Warning lamps shine out of a patrol robot through an upright slot in each flank, and each slot needs a pane, 120 a year in all. The slot is 80 mm wide with round ends and runs from 520 to 1,110 mm above the floor. Round it the body's outer radius is 330 mm at a height of 530, 317 at 700, 304 at 820, 288 at 930, 266 at 1,037 and 250 at 1,095. A translucent diffuser lies behind the whole slot, 4.1 mm below the outer surface. The pane should be flush, take the push of a hand, and hide the lamps while they are off.

The surface curves both ways: across 80 mm it bows by 80² / (8 × 330) = 2.4 mm, and it bends inward along its height as well. A flat strip cannot follow that, so the pane is thermoformed to the body's surface and then routed to its outline.

I use smoked polycarbonate. It is tough enough for a public hall, and dark enough to hide the lamps until they light.

At 4 mm thick, the pane lies flush with the body and leaves 0.1 mm for adhesive on the diffuser. Bonded over its whole back, it needs no screws or rim, and a push goes straight into the diffuser. The outline is 79 by 589 mm with round ends, which leaves a 0.5 mm gap all round the slot.

The model, in CadQuery:

```python
"""Flank window."""

import cadquery as cq

SKIN = [(340, 160), (337, 360), (330, 530), (317, 700), (304, 820), (288, 930), (266, 1037), (250, 1095), (228, 1150), (196, 1205), (160, 1246), (88, 1285), (0, 1300)]
WALL = 4
SEAM = 1
WINDOW_W, WINDOW_LOW, WINDOW_TOP = 80, 520, 1110
DIFFUSER_LOW = 462
DIFFUSER_TOP = 1140
FAR = 450


def meridian():
    return cq.Edge.makeSpline(
        [cq.Vector(*p) for p in SKIN],
        tangents=[cq.Vector(-0.01, 1), cq.Vector(-1, 0)],
    )


def beside(curve, distance, count=60):
    """Points at a distance to the left of a plane curve."""
    points = []
    for k in range(count + 1):
        tangent = curve.tangentAt(k / count)
        points.append(curve.positionAt(k / count) + cq.Vector(-tangent.y, tangent.x) * distance)
    return points


def skin_line(depth):
    curve = meridian()
    points = beside(curve, depth)
    return cq.Edge.makeSpline(
        points,
        tangents=[curve.tangentAt(0), curve.tangentAt(1)],
        parameters=[k / len(points) for k in range(len(points))],
    )


def band(low, high):
    outer, inner = skin_line(0), skin_line(WALL)
    outline = cq.Wire.assembleEdges([
        outer,
        cq.Edge.makeLine(outer.endPoint(), inner.endPoint()),
        inner,
        cq.Edge.makeLine(inner.startPoint(), outer.startPoint()),
    ])
    section = (
        cq.Sketch()
        .face(outline)
        .push([(0, (low + high) / 2)])
        .rect(2 * FAR, high - low, mode="i")
        .reset()
    )
    # the seam of the revolved faces lies at the back, away from the window
    return (
        cq.Workplane("XZ")
        .placeSketch(section)
        .revolve(360, (0, 0), (0, 1))
        .rotate((0, 0, 0), (0, 0, 1), 180)
    )


def window(width):
    """The flank window as it is seen from the side."""
    return (
        cq.Workplane("YZ", origin=(0, 0, (WINDOW_LOW + WINDOW_TOP) / 2))
        .slot2D(WINDOW_TOP - WINDOW_LOW - WINDOW_W + width, width, 90)
        .extrude(FAR)
    )


result = band(DIFFUSER_LOW, DIFFUSER_TOP).intersect(window(WINDOW_W - SEAM))
```
